Side closure for the base of a wafer robot, 200 a year.
- It shuts the openings in the frame's left side plate, up to 100 x 136 mm, and keeps fingers off belts and motors.
- Datum: column axis and floor. The side plate's outer face lies 172 mm left of the axis.
- The front cover laps over the panel as far as 7 mm behind the axis, the rear cover from 135 mm on. Their inner faces lie 173.5 mm out. The rear cover's inside bend begins at 149 mm.
- Eight M4 screws pass through the covers into the side plate, 1 and 142 mm behind the axis, at heights 68, 216, 363 and 466 mm.
- The foot's top is at 52 mm, the top plate's upper face at 537 mm.
- A service hatch is centred 58 mm behind the axis, 289 mm high. Its 89 x 129 mm plate lies on the side plate; a 98 x 138 mm frame covers the joint.
- Wiped with isopropanol. Keep it light.

The covers leave 1.5 mm over the side plate, so a flat 1.5 mm sheet fills that space and needs no bends. It is laser-cut and painted. In aluminium it weighs 0.26 kg (638 cm² x 0.15 cm x 2.7 g/cm³); steel would weigh 0.75 kg.

The panel is 156 mm long and 484 mm high. It starts 7 mm ahead of the axis and ends at 149 mm, just before the rear cover's bend, so each cover laps it by 14 mm. The covers' own eight screws pass through 4.5 mm holes in these laps and clamp it too, so it needs no screws of its own. Its lower edge stays 1 mm off the foot, and its top is level with the top plate, whose edge it hides.

The hatch opening is 90 x 130 mm. That leaves 0.5 mm round the hatch's plate, and the frame laps the panel by 4 mm on every side.

CAD program (build123d, mm):

```python
"""Left panel. y counts from the column axis to the rear, z up from the panel's lower edge, 53 mm above the floor.
x = 0 is the middle of the sheet, 172.75 mm left of the axis."""

from build123d import *

FOOT_TOP = 52
SHELL_BACK = 152
SHELL_TOP = 537
SHEET = 1.5
COVER_Z = FOOT_TOP + 1
SIDE_FRONT = -7
COVER_SCREW_Y = 1
REAR_SCREW_Y = 142
COVER_SCREW_Z = (68, 216, 363, 466)
HATCH_Y = 58
HATCH_Z = 289
HATCH_SIZE = (98, 138)
HATCH_LAP = 4
CLEAR = {1.6: 1.8, 2: 2.4, 2.5: 2.9, 3: 3.4, 4: 4.5, 5: 5.5, 6: 6.6, 8: 9}
side = -1

with BuildPart() as panel:
    with BuildSketch(Plane.YZ):
        with Locations((SIDE_FRONT, 0)):
            Rectangle(SHELL_BACK - 2 * SHEET - SIDE_FRONT, SHELL_TOP - COVER_Z, align=Align.MIN)
        with Locations(*[(y, z - COVER_Z) for y in (COVER_SCREW_Y, REAR_SCREW_Y) for z in COVER_SCREW_Z]):
            Circle(CLEAR[4] / 2, mode=Mode.SUBTRACT)
        if side < 0:
            with Locations((HATCH_Y, HATCH_Z - COVER_Z)):
                RectangleRounded(*[v - 2 * HATCH_LAP for v in HATCH_SIZE], 3, mode=Mode.SUBTRACT)
    extrude(amount=SHEET / 2, both=True)

result = panel.part
```
